Inside the tail of a robot's cast base, a 23 mm cable bundle has to be held on its way to the turning axis. This bracket carries the bundle's clamp. Take the mounting face as z = 0 and the bundle's centre line as x = 0, y = 0; the bundle runs along z. The base offers two M6 threads at x −45, y −100 and y −135. The clamp is fastened by one M6 screw along x, with a lock nut behind the bracket, at y −21.5 and z 22, and its flat tab bears on a face at x −14.5. As the harness twists or is drawn in, it may pull with 100 N in any direction. The place is indoors and dusty, and 600 are needed a year.

The clamp's face stands square to the mounting face and about 80 mm beyond the nearer screw, so an angle with a long arm does the job. One laser-cut blank of 4 mm S235 with a single bend of 5 mm inside radius gives both faces. Tumbling takes off the edges that could cut a cable, and zinc protects it.

The foot is 70 mm long and holds both screws. The arm reaches out from it as a strip 22 mm high. A sideways pull is the worst case: 100 N × 82 mm on a section of 22 × 4 mm gives 140 MPa, below the steel's 235.

The strip begins 12 mm above the mounting face, past the bend, so the bend ends with the foot and the arm stays flat. A 6.6 mm hole takes the clamp's screw.

CAD program (CadQuery, mm):

```python
"""Clip bracket."""

import cadquery as cq

CLEARANCE = {3: 3.4, 4: 4.5, 5: 5.5, 6: 6.6, 8: 9, 10: 11, 12: 13.5, 16: 17.5}

CLIP_BRACKET_SCREWS = [(-45, -100), (-45, -135)]
SHEET, BEND_RADIUS = 4, 5
TRUNK = 23  # the whole harness, across
BRACKET_AT, BRACKET_HEIGHT, BRACKET_SCREW = -TRUNK / 2 - 3, 34, (-TRUNK / 2 - 10, 22)

# The foot, the bend and the upright leg
bracket = (
    cq.Workplane("XZ", origin=(0, -82, 0))
    .moveTo(-66, 0)
    .lineTo(BRACKET_AT - SHEET - BEND_RADIUS, 0)
    .tangentArcPoint((BEND_RADIUS + SHEET, BEND_RADIUS + SHEET))
    .lineTo(BRACKET_AT, BRACKET_HEIGHT)
    .lineTo(BRACKET_AT - SHEET, BRACKET_HEIGHT)
    .lineTo(BRACKET_AT - SHEET, SHEET + BEND_RADIUS)
    .tangentArcPoint((-BEND_RADIUS, -BEND_RADIUS))
    .lineTo(-66, SHEET)
    .close()
    .extrude(152 - 82)
)

# The arm that reaches out to the trunk clip
arm = cq.Workplane("XY", origin=(BRACKET_AT - SHEET, -82, 12)).box(
    SHEET, 82 - 10, BRACKET_HEIGHT - 12, centered=False
)
bracket = bracket.union(arm)

# Rounded corners of the foot and the arm
bracket = bracket.edges("|Z").edges("<X").fillet(5)
bracket = bracket.edges("|X").edges(">Y or >Z").fillet(3)

# Screw holes in the foot, and the clip's hole in the arm
bracket = (
    bracket.copyWorkplane(cq.Workplane("XY", origin=(0, 0, SHEET)))
    .pushPoints(CLIP_BRACKET_SCREWS)
    .hole(2 * 3.3)
    .copyWorkplane(cq.Workplane("YZ", origin=(BRACKET_AT, 0, 0)))
    .pushPoints([BRACKET_SCREW])
    .hole(CLEARANCE[6])
)

result = bracket
```
